At a palletizing robot's wrist, a 10 mm air hose and a 9 mm cable must follow a tool flange that turns 360° each way; this part stands still and carries their inner turns, up to one and a half each, while a tray's rim, 222 mm in inside radius, turns with the flange and carries the outer ones. Heights count from the adapter plate under the flange: the tray's floor is at 1.5 mm, the turning flange, 160 mm across, ends at 21 mm, and the fixed reducer case, 159 mm across, starts at 29 mm, with twelve M6 screw heads under it on a 146 mm circle. The leads come down from above at a radius of 95 mm, may bend to five diameters and drag with 1 N m, an upright 8 mm gauge pin must pass at a radius of 97 mm, and 120 are needed a year.

Each lead gets its own groove, 1 mm higher than the lead, between fins of 118 mm radius. Its second layer can then only lie outside the first.

The core is a sleeve of 84 mm radius that grows into an eccentric ramp with its crest at 108 mm. The leads come down behind the ramp and leave at its end; a turn later it lifts them over their own way in. At the crest the rolling bend is tightest, (215 - 113) / 2 = 51 mm for the hose, just over five diameters.

The bore is 164 mm, 2 mm clear of the flange all round. A ledge stops under the reducer's case, where the screw heads keep it from turning. A slit collar grips the case under a hose clip: 500 N of band pull holds about 50 N m. The lowest fin has a 10 mm hole for the gauge pin.

Grooves and ramp would need a mould with slides. Sintered PA12 needs no tool.

CAD program (CadQuery, mm):

```python
"""Hose drum."""

import math
import cadquery as cq

LEAD_IN = 1  # chamfer at the mouth of a seat
HEAD = {3: (5.5, 2.5), 4: (7, 3), 5: (8.5, 4), 6: (10, 5), 8: (13, 6), 10: (16, 8), 12: (18, 10), 16: (24, 14), 20: (30, 17)}  # ISO 4762: head, key
ZERO_D = 8  # at an axis's zero, a gauge pin goes through a reamed hole in each of its two links
WRIST_GEAR = {"od": 159, "flange": (11, 68), "case_pcd": 146, "case_m": 6, "case_n": 12}
LANES = {"air": (10, 342), "signal": (9, 14)}
TOOL_FLANGE = (160, 25, 125, 80, 8)  # ISO 9409-1-125-6-M10: across, thick, bolt circle, recess, its depth
FLANGE_ZERO_R = 97
FEED_LANES = {"air": -12, "signal": 12}
ADAPTER_SEAT = 4
DRUM_R, DRUM_WALL, DRUM_Z = 84, 2, 4.5  # its sleeve round the tool flange; its underside
DRUM_FIN_R, DRUM_FIN_T, DRUM_PLAY = 118, 1.5, 1  # three fins make a groove for each lead, two layers deep; a lead's play in it
RAMP_OFFSET, RAMP_CREST, RAMP_END, RAMP_NOSE = 12, 55, -25, 1.5  # an eccentric wall lifts the first layer over the leads' way in: off the axis; angles from forward; radius at its end
DRUM_LEDGE, DRUM_COLLAR, DRUM_SLITS = (148, 3), 16, (6, 3)  # under the reducer's case: bore, thickness; height round the case; count and width


def polar(r, angle):
    return r * math.cos(math.radians(angle)), r * math.sin(math.radians(angle))


def ramp_point(r, angle):
    """Where a ray from the drum's axis meets the ramp's circle of radius r."""
    turn = math.radians(angle - RAMP_CREST)
    return polar(RAMP_OFFSET * math.cos(turn) + math.sqrt(r**2 - (RAMP_OFFSET * math.sin(turn)) ** 2), angle)


FLANGE_SEAT = 3  # the reducer's shaft stands this deep in the tool flange
DRUM_FLOORS = [DRUM_FIN_T]
for name in FEED_LANES:
    DRUM_FLOORS.append(DRUM_FLOORS[-1] + LANES[name][0] + DRUM_PLAY + DRUM_FIN_T)
DRUM_H = DRUM_FLOORS.pop()
DRUM_SEAT = TOOL_FLANGE[1] - FLANGE_SEAT + WRIST_GEAR["flange"][0] - ADAPTER_SEAT - DRUM_Z
DRUM_BORE, RAMP_R = 2 * (DRUM_R - DRUM_WALL), DRUM_R + RAMP_OFFSET


def make_hose_drum():
    """Stands still with the wrist, and keeps the inner wrap of hose and cable off the turning flange and tray.
    The leads come down behind the ramp and leave at its end, clockwise; after one turn the ramp lays each on its own first layer.
    z = 0 is the drum's underside, 4.5 above the adapter plate."""
    bore_r, case_r, top, ledge = DRUM_BORE / 2, WRIST_GEAR["od"] / 2, DRUM_SEAT + DRUM_COLLAR, DRUM_SEAT - DRUM_LEDGE[1]
    ramp_start = RAMP_CREST - 180
    nose = ramp_point(RAMP_R, RAMP_END)
    drum = (
        cq.Workplane("XY")
        .moveTo(*polar(DRUM_R, RAMP_END))
        .lineTo(*nose)
        .threePointArc(ramp_point(RAMP_R, RAMP_CREST), polar(DRUM_R, ramp_start))
        .threePointArc(polar(DRUM_R, (ramp_start + RAMP_END) / 2), polar(DRUM_R, RAMP_END))
        .close()
        .extrude(DRUM_H)
        .edges(cq.selectors.NearestToPointSelector((*nose, DRUM_H / 2)))
        .fillet(RAMP_NOSE)
    )
    for z in (*DRUM_FLOORS, DRUM_H):
        drum = drum.union(cq.Workplane("XY", origin=(0, 0, z)).circle(DRUM_FIN_R).extrude(-DRUM_FIN_T))
    drum = drum.cut(cq.Workplane("XY").circle(bore_r).extrude(DRUM_H))

    # the way in, for the leads and the flange's gauge pin
    way_in = (
        cq.Workplane("XY", origin=(0, 0, DRUM_FIN_T))
        .moveTo(*polar(DRUM_R, RAMP_END))
        .lineTo(*ramp_point(RAMP_R - DRUM_WALL, RAMP_END))
        .threePointArc(ramp_point(RAMP_R - DRUM_WALL, RAMP_CREST), ramp_point(RAMP_R - DRUM_WALL, RAMP_END + 180))
        .lineTo(*polar(DRUM_R, RAMP_END + 180))
        .threePointArc(polar(DRUM_R, RAMP_END + 90), polar(DRUM_R, RAMP_END))
        .close()
        .extrude(DRUM_H)
    )
    pin_hole = cq.Workplane("XY").center(0, FLANGE_ZERO_R).circle(ZERO_D / 2 + DRUM_PLAY).extrude(DRUM_FIN_T)
    drum = drum.cut(way_in).cut(pin_hole)

    collar = (
        cq.Workplane("XZ")
        .polyline([(DRUM_LEDGE[0] / 2, ledge), (bore_r, ledge), (bore_r, top), (case_r + LEAD_IN, top), (case_r, top - LEAD_IN), (case_r, DRUM_SEAT), (DRUM_LEDGE[0] / 2, DRUM_SEAT)])
        .close()
        .revolve(360, (0, 0), (0, 1))
    )
    # the heads of the case's screws clock the ledge
    heads = (
        cq.Workplane("XY", origin=(0, 0, ledge))
        .polarArray(WRIST_GEAR["case_pcd"] / 2, 180 / WRIST_GEAR["case_n"], 360, WRIST_GEAR["case_n"])
        .circle((HEAD[WRIST_GEAR["case_m"]][0] + DRUM_PLAY) / 2)
        .extrude(DRUM_LEDGE[1])
    )
    slits = (
        cq.Workplane("XY", origin=(0, 0, DRUM_H))
        .polarArray(case_r, 0, 360, DRUM_SLITS[0])
        .rect(4 * DRUM_WALL, DRUM_SLITS[1])
        .extrude(DRUM_COLLAR)
    )
    return drum.union(collar).cut(heads).cut(slits)


result = make_hose_drum()
```
